At the rear of a servo motor, live end turns sit inside an earthed metal casting. This part stands between them. Depths run rearward from the casting's front face.

- Casting: a recess 57 mm across at its floor, 4 mm deep, widening by 2 degrees a side to the end of a spigot 5 mm in front of the face. A bearing hub 32 mm across stands in the middle.
- Winding, its end turns wrapped in aramid tape to 0.2 mm: up to R30.6 as far as 5.8 mm in front of the face; from there up to R27.3 with its links, to 0.7 mm in front. A thermistor bead on it reaches 1.8 mm behind the face.
- Leads pass through two curved windows in the floor, on R25.2, from 40 to 80 and from 118 to 136 degrees; each has a sleeve. They are 3.8 mm wide at the web's rear side, 7.5 mm behind the face, and narrow forward by 2 degrees a side, to 3.6 mm at the recess's floor.
- 325 V bus, 140 C, vibration.
- 2,000 a year.

There is barely a millimetre to spare, so the insulation must have a sure thickness and keep its shape. Paper laid in by hand would do neither. I mould a cup with a 1 mm wall in PPS with 40 percent glass, which stays stiff well above 140 C.

The floor lies against the casting's web and leaves 1.2 mm to the thermistor bead. The side wall follows the recess's 2 degree slope, which is also the draft that frees it from the tool. It is 0.3 mm smaller across than the recess, and its outer corner is rounded to 1.2 mm to clear the casting's fillet.

The rim ends 0.2 mm beyond the spigot, so the spigot's inner edge stays covered. The spigot's end face stays bare, 0.8 mm from the outer end turns; there the turns' own wrap must insulate them. The centre is open to 34 mm, 1 mm clear of the hub all round.

The two windows match those of the casting. The sleeves pass through both, so they also set the cap's angle, and it needs no key. Silicone bonds it to the casting; loose, it could shake 0.6 mm forward and rub on the winding.

The model, in build123d:

```python
"""Winding cap. Keeps the rear end turns, their links and the leads off the casting; the sleevings in its two holes clock it."""

import math
from build123d import *

DRAFT_IN = 2
WEB_FROM = 4
WEB_TO = 7.5
SPIGOT_BORE_D = 57
CAP_T, CAP_PLAY, CAP_RIM, CAP_BORE, CAP_FILLET = 1, 0.3, -5.2, 34, 1.2  # the insulating cap that lines the spigot and the web
WINDOW_AT, WINDOW_W = 25.2, 3.8
PHASE_WINDOW, SENSOR_WINDOW = (40, 80), (118, 136)  # two crescents, from and to: the thermistor's leads pass apart from the phases


def polar(radius, angle):
    return radius * math.cos(math.radians(angle)), radius * math.sin(math.radians(angle))


def drafted(depth, angle):
    return depth * math.tan(math.radians(angle))


def half_section(*points):
    """A sketch to revolve about z, from (diameter, z) points."""
    with BuildSketch(Plane.XZ) as section:
        with BuildLine():
            Polyline(*[(d / 2, z) for d, z in points], close=True)
        make_face()
    return section.sketch


def tapering_down(outline, top, bottom, angle=DRAFT_IN):
    """That outline at top, narrowing to bottom: the pin that forms a window."""
    with BuildPart(mode=Mode.PRIVATE) as core:
        for face in outline.faces():
            extrude(Pos(0, 0, top) * -face, top - bottom, taper=angle)
    return core.part


def window_outline(angles):
    ends = [polar(WINDOW_AT, angle) for angle in angles]
    with BuildSketch() as window:
        Circle(WINDOW_AT + WINDOW_W / 2)
        Circle(WINDOW_AT - WINDOW_W / 2, mode=Mode.SUBTRACT)
        Polygon((0, 0), *[(2 * x, 2 * y) for x, y in ends], align=None, mode=Mode.INTERSECT)
        fillet(window.vertices(), WINDOW_W / 2 - 0.3)
    return window.sketch


def lean(depth):
    """How much a cored diameter narrows over that depth."""
    return 2 * drafted(depth, DRAFT_IN)


def cap_section(inset, bore):
    """Half section of all that lies this far inside the winding cap's outer face."""
    d, floor = SPIGOT_BORE_D - CAP_PLAY - 2 * inset, WEB_FROM - inset
    face = half_section((bore, CAP_RIM), (d + lean(WEB_FROM - CAP_RIM), CAP_RIM), (d + lean(inset), floor), (bore, floor)).face()
    return face.fillet_2d(CAP_FILLET - inset, [face.vertices().group_by(Axis.Z)[-1].sort_by(Axis.X)[-1]])


with BuildPart() as cap:
    revolve(cap_section(0, CAP_BORE), Axis.Z)
    revolve(cap_section(CAP_T, 0), Axis.Z, mode=Mode.SUBTRACT)
    for angles in (PHASE_WINDOW, SENSOR_WINDOW):
        add(tapering_down(window_outline(angles), WEB_TO, 0), mode=Mode.SUBTRACT)

result = cap.part
```
